Technicians pull a small optical module out of its switch by a handle of 0.8 mm steel wire, with up to 12.5 N on one finger, and the bare wire cuts in. Give the handle's top run something kinder to pull on; the run is straight for 11.0 mm between two bends. When the handle is shut, the new piece rests against a face of the module's nose 1.0 behind the wire's centre, and 1.09 above that centre is all the height there is. It must not slide or come off in years of use at 0 to 70 °C. 200,000 a year.

The face 1.0 mm behind the wire fixes a radius of 1.0, so the sleeve is a plain round, 2.0 in diameter, which also stays inside the height limit. That leaves a 0.6 wall round the wire, enough to mould.

A sleeve pushed on afterwards would have to pass the bends or be slit, and a slit one can come off. So it is moulded in place: the wire lies in the parting plane and PA6 closes round it. PA6 is tough and takes the temperature.

At 9.5 long it leaves 0.75 of straight wire at each end, where the mould's steel shuts on the wire clear of the bends. At 12.5 N the finger feels 12.5 / (9.5 × 2) = 0.7 MPa, against 1.6 on the bare wire over the same length. The end edges are rounded by 0.1.

CAD program (CadQuery, mm):

```python
"""Grip sleeve."""

import cadquery as cq

SMALL_R = 0.2
WIRE, SLEEVE_D, SLEEVE_L = 0.8, 2, 9.5

sleeve = (
    cq.Workplane("XZ")
    .cylinder(SLEEVE_L, SLEEVE_D / 2)
    .edges("%CIRCLE")
    .fillet(SMALL_R / 2)
    .faces("<Y")
    .workplane()
    .hole(WIRE)
)

result = sleeve
```
